- Lower half of a clamp that holds a propeller guard on a drone's arm. The upper half carries the guard.
- Datum: rotor axis, x outward along the arm, z up from the arm's axis.
- Arm: painted thin-walled tube, 24 mm outside.
- Upper half: x −93 to −51, its split face at z 0.5. Two M3 × 20 cap screws at (−79, ±17), heads seated at z 7.5.
- Lock nuts: M3, 5.5 across flats, 4 high. There is no room for a second spanner.
- Space: stay above z −45, where the propeller sweeps, and inboard of x −47, where the motor housing starts.
- Loads: the guard's weight and wall knocks up to 100 N. The tube must not be dented.
- Outdoors, wet. 160 a year.

The cap is a half shell with a 24 mm bore and 3.5 mm of wall. It runs the full 42 mm of the upper half, which spreads the grip along a thin tube. Its split face lies at z −0.5, so 1 mm stays open and the screws squeeze the tube, not the two faces.

The ears are 10 mm deep. The nuts seat at z −7.5 in hexagon pockets 5.8 across and 3 deep, which keep them from turning, so one key from above does the job. A 20 mm screw seated at z 7.5 ends at z −12.5, 1 mm past the nut.

PA12 from powder suits 160 a year: the pockets cost nothing, no mould is needed, and nylon is kinder to the paint than metal. The lowest point is z −15.5, well above the propeller. Grip against twisting about the tube depends on friction and has to be tested.

CAD program (OpenSCAD, mm):

```openscad
// Guard cap.

$fn = 96;

eps = 0.01;
SEAM = 0.3;  // play of a nut across the flats of its sintered pocket
CLEAR_M3 = 3.4;
ARM_D = 24;
CLAMP_X = -72;
CLAMP_L = 42;
CLAMP_D = 31;
CLAMP_GAP = 1;
CLAMP_EAR_T = 7.5;
CLAMP_SCREWS = [[-79, 17], [-79, -17]];
EAR_W = 11;
NUT_AF = 5.5;
NUT_DEPTH = 3;

// Rod along x, centred on the clamp.
module rod(l, d) {
    translate([CLAMP_X, 0, 0])
        rotate([0, 90, 0])
            cylinder(d = d, h = l, center = true);
}

// The half of the guard's clamp below the arm.
module clamp_half(ear) {
    difference() {
        union() {
            rod(CLAMP_L, CLAMP_D);
            translate([0, 0, -ear])
                linear_extrude(ear)
                    hull()
                        for (p = CLAMP_SCREWS)
                            translate(p) circle(d = EAR_W);
        }
        translate([CLAMP_X - CLAMP_L / 2 - 1, -CLAMP_D, -CLAMP_GAP / 2])
            cube([CLAMP_L + 2, 2 * CLAMP_D, CLAMP_D]);
    }
}

difference() {
    clamp_half(CLAMP_EAR_T + NUT_DEPTH);
    rod(CLAMP_L + 2, ARM_D);
    for (p = CLAMP_SCREWS)
        translate([p[0], p[1], -CLAMP_EAR_T]) {
            translate([0, 0, -eps])
                cylinder(d = CLEAR_M3, h = CLAMP_EAR_T + eps);
            // pockets that keep the lock nuts from turning
            translate([0, 0, -NUT_DEPTH - eps])
                cylinder(r = (NUT_AF + SEAM) / 2 / cos(30), h = NUT_DEPTH + eps, $fn = 6);
        }
}
```
